Two steel plates, each 2 mm thick, form the sides of a crawler's leg, and this part holds their inner faces 20 mm apart and in line with each other, since both locate shaft bearings. Each plate has a reamed 6 mm hole for it, and between the plates it passes through an 8.5 mm hole in a plastic core that must stay free to grow. Either plate must come off without the other, with no more than 3 mm standing out beyond it; the clamping force is about 2 kN at each end. The leg is packed with grease but works under sewage: O-rings between the core and the plates keep the two apart, and this part stands outside them, on the wet side. 960 pieces are needed a year.

Spacing and lining up can be one job: a pillar with a shoulder for the distance and a spigot for the position at each end. I turn it from 304 stainless bar, which needs no coating in sewage.

The body is 7.5 mm across and 20 mm long, so the core has 0.5 mm of room all round. The spigots are 5.98 mm, which leaves 0.02 mm in the reamed holes. They are 1.8 mm long in a 2 mm plate: a screw head then presses on the plate and not on the spigot's end.

An M4 thread runs right through, and a button screw enters from each side, so each plate comes off alone. Its head stands out 2.2 mm. The shoulder's ring has 16 mm², and 2 kN presses it with about 125 MPa, below the steel's yield of some 200.

The model, in build123d:

```python
"""Leg spacer."""

import math
from build123d import *

EDGE = 0.3  # turned edges are broken by this
LOCATING = 0.02  # the spigots' play in the reamed holes, taken off their diameter
CORE_T = 20
PLATE_T = 2
SPACER_D = 7.5
SPACER_SPIGOT = 6


def outline(*corners):
    """A face through corners (x, y) or (x, y, radius)."""
    points, runs = [Vector(*c[:2]) for c in corners], []
    for k, (point, corner) in enumerate(zip(points, corners)):
        back, on = (points[k - 1] - point).normalized(), (points[(k + 1) % len(points)] - point).normalized()
        radius, half = corner[2] if len(corner) > 2 else 0, math.radians(back.get_angle(on)) / 2
        leg = radius / math.tan(half)
        runs.append([point + back * leg, point + (back + on).normalized() * (radius / math.sin(half) - radius), point + on * leg] if radius else [point])
    edges = [Edge.make_three_point_arc(*run) for run in runs if len(run) == 3]
    edges += [Edge.make_line(a[-1], b[0]) for a, b in zip(runs, runs[1:] + runs[:1]) if (a[-1] - b[0]).length > 1e-6]
    face = Face(Wire(edges))
    return face if face.normal_at().Z > 0 else -face


def section(*corners, edge=EDGE):
    """Half the section of a turned piece: corners (r, z) or (r, z, radius). Square outer corners are broken."""
    area = sum(a[0] * b[1] - a[1] * b[0] for a, b in zip(corners, corners[1:] + corners[:1]))
    points, broken = [Vector(*c[:2]) for c in corners], []
    for k, (point, corner) in enumerate(zip(points, corners)):
        back, on = points[k - 1] - point, points[(k + 1) % len(points)] - point
        square = len(corner) == 2 and point.X > 0 and abs(back.dot(on)) < 1e-6 and on.cross(back).Z * area > 0
        if edge and square and min(back.length, on.length) > 2.5 * edge:
            broken += [tuple(point + way.normalized() * edge)[:2] for way in (back, on)]
        else:
            broken.append(corner)
    return Plane.XZ * outline(*broken)


spigot = PLATE_T - 0.2

half, r, fit = CORE_T / 2, SPACER_D / 2, (SPACER_SPIGOT - LOCATING) / 2
end = half + spigot
with BuildPart() as pillar:
    revolve(section((2, -end, 0), (fit, -end), (fit, -half), (r, -half, 0), (r, half, 0), (fit, half), (fit, end), (2, end, 0)), Axis.Z)

result = pillar.part
```
